One small retainer should serve eleven places on our lift truck, 440 a year. Nine are shafts or pins of 40 mm, two are pins of 30 mm. Each has an M12 thread in its end, on the axis.

On most of them the pin ends flush with a steel cheek, whose hole is at most 0.25 larger than the pin, and the retainer stops the pin from creeping out. On two gearmotor shafts it holds a pinion with a 40 bore; the shaft ends 1 mm inside the pinion's face. On one pin it must press on a ball bearing's inner ring, 53 across its face, and must not touch the outer ring, whose face starts at 68; this pin too ends 1 mm inside the bearing's face, and the bearing's seal lies 0.3 back. Allow 2 kN along the axis. It has to resist rust indoors.

A plain round disc does all eleven jobs. The bearing sets its diameter: 52 mm, when centred, stays on the 53 mm inner ring. The hole lets the disc sit 0.75 off centre; its edge then stands 0.25 out over the seal, which lies 0.3 back, and is still 7 from the outer ring's face. Over a 40 mm pin that leaves a lip of 6 mm, or 5.25 on one side when off centre, which rests on the cheek or the pinion; over the 30 mm pins the lip is 11.

The disc is 6.35 thick. The screw's head pulls on its middle and the lip holds its rim, so it bends as a ring plate between its hole and the edge of the bore, 41 with its chamfer. For that ratio of 3 the handbook's factor is 1.9, and 2 kN gives 1.9 x 2,000 / 6.35² = 94 MPa, so mild steel S235 is enough.

On the two gearmotor shafts and at the bearing, where the shaft ends 1 mm inside, tightening the screw bends the disc too. It does the same at a cheek if the pin comes out even a tenth short. An M12 screw of class 8.8 at its full torque pulls about 40 kN, and would dish it for good. So tighten all eleven screws to 10 N m only, which gives about 4.2 kN and 196 MPa, below the 235 at which S235 yields, and secure them with medium thread locker. Where the disc clamps a pinion or the bearing's ring, the 2 kN adds little to this, as it mostly unloads what lies under the disc. The central hole is 13.5, the normal clearance for an M12 screw.

It is laser-cut from plate and zinc-plated. It has no countersink or step, so it can't be fitted the wrong way round, and either a cap screw or a lower hexagon head can hold it.

The part in build123d (millimetres):

```python
"""End disc."""

from functools import cache
from build123d import *

T6 = 6.35
CLEAR = {3: 3.4, 4: 4.5, 5: 5.5, 6: 6.6, 8: 9, 10: 11, 12: 13.5, 16: 17.5, 20: 22}
DISC_T = T6
UP = (0, 0, 1)
CUT = Mode.SUBTRACT


def pad(sketch, z0, z1, mode=Mode.ADD):
    extrude(sketch.moved(Pos(0, 0, z0)), z1 - z0, dir=UP, mode=mode)


def holes(d, spots, z=(-200, 200)):
    add([Solid.make_cylinder(d / 2, z[1] - z[0], Plane((x, y, z[0]))) for x, y in spots], mode=CUT)


def plate(thickness, sketch, *patterns):
    """A flat plate on z = 0; each pattern is (hole diameter, spots)."""
    with BuildPart() as part:
        pad(sketch, 0, thickness)
        for d, spots in patterns:
            holes(d, spots)
    return part.part


@cache
def make_end_disc():
    return plate(DISC_T, Circle(26), (CLEAR[12], [(0, 0)]))


result = make_end_disc()
```
